A flat steel rail carries the cable harness along the robot's lower arm. It has to stand clear of a gas spring, so posts hold it off the arm. Design the post.

- Arm side: machined round faces, 33 mm across, each with an M10 thread in its middle.
- Rail side: the rail's back lies 96 mm from those faces. It is 8 mm thick, and at one post it has only an ear 28 mm across.
- One M10 screw passes through rail and post into the arm, and clamps them with about 27 kN.

The harness pulls on the rail with some 100 N as the arm moves. The post is in plain view, in a paint shop. Each robot has three, so 3,000 a year.

This is a spacer under a clamped screw: it needs square ends, the right length and enough section for 27 kN.

Drawn tube of 24 mm outside and 11 mm inside has all that after it is faced to 96 mm. The bore clears the M10 screw without drilling a long hole. The outside stays within the 28 mm ear, and the ends rest fully on the arm's 33 mm faces.

The wall has π/4 x (24² - 11²) = 357 mm², so the screw's pull gives 76 MPa. At the ends, inside the 0.5 mm chamfers, it is about 90 MPa. S235 bears both. The harness's 100 N hardly counts beside the clamping force.

Powder coating finishes it, as it can be seen. The two ends are masked and stay bare: a coat there would creep under the 90 MPa, and the screw, which is stretched by only about 0.2 mm, would lose part of its pull.

The model, in CadQuery:

```python
"""Rail post."""

import cadquery as cq

LEAD_IN = 0.5  # chamfer on seats, spigots and shaft ends
RAIL_Y = -262  # the rail's outer face, away from the arm
RAIL_T = 8
RAIL_PAD_Y = -158

result = (
    cq.Workplane("XY")
    .circle(24 / 2)
    .circle(11 / 2)
    .extrude(RAIL_PAD_Y - RAIL_Y - RAIL_T)
    .edges("%CIRCLE")
    .chamfer(LEAD_IN)
)
```
